We need one half of a two-half clamp; both halves are the same part. Together they grip a 31.75 mm steel pole tube and keep it from turning or lifting out of the tube below.

Two M6 carriage bolts with 6 mm square necks, 16 mm long under the head, pull the halves together at 32 mm to either side of the pole's axis. At each bolt a flat link, 1.5 mm thick and 16 mm wide, lies between the halves and ties them to another clamp, centred 29 mm lower and 15 mm wide. The grip on the tube must come before the links are squeezed.

A lowered birdhouse may land on the clamp beside the pole with 200 N. It is outdoors, in rain. At two per product, that makes 10,000 a year.

Gripping the tube first means that the halves must touch it while there is still a gap at the bolts. Each half wraps 130 degrees of the tube and then runs out into flat ears. With the tube held, the ears stand 2.5 mm apart, so 1 mm is left to close on the 1.5 mm links.

I use 2 mm S355 strip, 15 mm wide, blanked and formed over a mandrel. The ears reach 43 mm from the axis. A house landing on the tip loads the ear on edge: 200 N x 25 mm on a modulus of 75 mm³ is about 67 MPa at its root.

The holes are 6.8 mm squares. They hold the bolt necks, so one spanner tightens the nuts. The ears' corners are rounded to 2.5 mm. Tumbling removes burrs before zinc plating.

CAD program (FreeCAD, mm):

```python
"""Upper clamp. Half a clamp for a tube of diameter d. It meets the tube before its ears close, so that the bolts squeeze the tube."""

from math import cos, radians, sin, tan

import FreeCAD as App
import Part
from FreeCAD import Vector

POLE_D = 31.75
CLAMP_T = 2
CLAMP_W = 15
CLAMP_WRAP = 130
CLAMP_GAP = 2.5
CLAMP_BOLT = 32
CLAMP_EAR = 11
SQUARE = 6.8


def both_sides(points):
    """A line from left to right, given its right half."""
    return [(-x, y) for x, y in reversed(points) if x] + list(points)


def surface(offset):
    """Points of the section's line at an offset outwards from the middle line."""
    r, f = radius + offset, fold - offset
    points = both_sides([
        (0, -r),
        (r * sin(flank), -r * cos(flank)),
        (fold_x - f * sin(flank), fold_y + f * cos(flank)),
        (fold_x - f * sin(flank / 2), fold_y + f * cos(flank / 2)),
        (fold_x, fold_y + f),
        (bolt + CLAMP_EAR, fold_y + f),
    ])
    return [Vector(x, y, -CLAMP_W / 2) for x, y in points]


def line(a, b):
    return Part.LineSegment(a, b).toShape()


def arc(a, b, c):
    return Part.Arc(a, b, c).toShape()


def draw(p):
    """Ear, fold, flank, wrap, flank, fold and ear, from the first point on."""
    return [
        line(p[0], p[1]),
        arc(p[1], p[2], p[3]),
        line(p[3], p[4]),
        arc(p[4], p[5], p[6]),
        line(p[6], p[7]),
        arc(p[7], p[8], p[9]),
        line(p[9], p[10]),
    ]


def edges_along_y(shape):
    return [
        e for e in shape.Edges
        if e.BoundBox.XLength < 1e-3 and e.BoundBox.ZLength < 1e-3
    ]


d = POLE_D
bolt = CLAMP_BOLT

radius, ear, flank = (d + CLAMP_T) / 2, (CLAMP_GAP + CLAMP_T) / 2, radians(CLAMP_WRAP / 2)
apex = radius / cos(flank)

# centre of the fold between flank and ear
fold = 2 * CLAMP_T
fold_x = (apex - ear) / tan(flank) + fold * tan(flank / 2)
fold_y = -ear - fold

outer = surface(CLAMP_T / 2)
inner = surface(-CLAMP_T / 2)[::-1]

section = Part.Wire(
    draw(outer) + [line(outer[-1], inner[0])]
    + draw(inner) + [line(inner[-1], outer[0])]
)
part = Part.Face(section).extrude(Vector(0, 0, CLAMP_W))
part = part.makeFillet(2.5, edges_along_y(part))

holes = []
for x in (-bolt, bolt):
    hole = Part.makeBox(SQUARE, d, SQUARE, Vector(x - SQUARE / 2, -d, -SQUARE / 2))
    holes.append(hole.makeFillet(0.5, edges_along_y(hole)))

result = part.cut(holes)
Part.show(result)
```
